A robot's tether ends in a swivel, and this part is the turning half. It runs in two 12 × 21 × 5 mm ball bearings set side by side, which are held from behind at their outer rings. The tether pulls it backward with 100 N and may also tug sideways. The tether's outer braid is to be gripped under a crimped brass ferrule, 13 mm outside and 7 mm long, directly behind the bearings. A 6 mm bundle of leads passes through the middle without carrying any pull. In front, a slip ring's 7.8 mm rotor reaches into the part and must be turned by it through a soft sleeve 9.1 mm outside. Only four are made in a year.

The pull has to go from braid to bearings without touching the leads, so the hub is a tube with a flange at its front end. The flange, 14.4 mm across, bears on the front bearing's inner ring and stays clear of the outer one. The journal is 12.005 mm, a light press fit, and 10 mm long for both bearings.

Behind them a nose of 11.8 mm carries two grooves, 1.5 mm wide and 11 mm at the bottom. The ferrule squeezes the braid into them, so that it holds by shape as well as by friction.

A 9 mm bore passes the leads with slack and squeezes the soft sleeve by 0.1 mm, enough to turn the rotor. The thinnest wall, under the grooves, is 1 mm: 100 N over π × 10 × 1 mm is about 3 MPa, so 6061-T6 is ample. All of it is turned in one chucking and parted off in front of the flange, which keeps journal and bore concentric.

CAD program (FreeCAD, mm):

```python
"""Tether hub. Takes the tether's pull and bending to the two bearings. The slip ring's leads run slack through it into the tether's braid."""

import FreeCAD as App
import Part
from FreeCAD import Vector

LEAD_IN = 0.3
JOURNAL_GRIP = 0.005  # k5
SWIVEL_BEARING = (12, 21, 5)  # two 6801 side by side
HUB_JOURNAL_L = 2 * SWIVEL_BEARING[2]
HUB_BORE, HUB_FLANGE_D, HUB_FLANGE_T, HUB_NOSE_D, HUB_OUT = 9, 14.4, 1, 11.8, 9
HUB_GROOVE_D, HUB_GROOVE_W, HUB_GROOVES = 11, 1.5, (-6.5, -3.5)


def hub_outside():
    """Radius and z, from the nose to the flange; z = 0 is the rear bearing's outer face."""
    nose, journal, groove = HUB_NOSE_D / 2, (SWIVEL_BEARING[0] + JOURNAL_GRIP) / 2, HUB_GROOVE_D / 2
    grooves = [(r, z + side * HUB_GROOVE_W / 2) for z in HUB_GROOVES for r, side in ((nose, -1), (groove, -1), (groove, 1), (nose, 1))]
    return [(nose - LEAD_IN, -HUB_OUT), (nose, LEAD_IN - HUB_OUT), *grooves, (nose, -LEAD_IN), (journal, 0),
            (journal, HUB_JOURNAL_L), (HUB_FLANGE_D / 2, HUB_JOURNAL_L), (HUB_FLANGE_D / 2, HUB_JOURNAL_L + HUB_FLANGE_T)]


bore = HUB_BORE / 2
inside = [(bore, HUB_JOURNAL_L + HUB_FLANGE_T), (bore, LEAD_IN - HUB_OUT), (bore + LEAD_IN, -HUB_OUT)]
points = [Vector(r, 0, z) for r, z in hub_outside() + inside]
profile = Part.Face(Part.makePolygon(points + points[:1]))
hub = Part.makeSolid(profile.revolve(Vector(0, 0, 0), Vector(0, 0, 1), 360))

result = hub
Part.show(result)
```
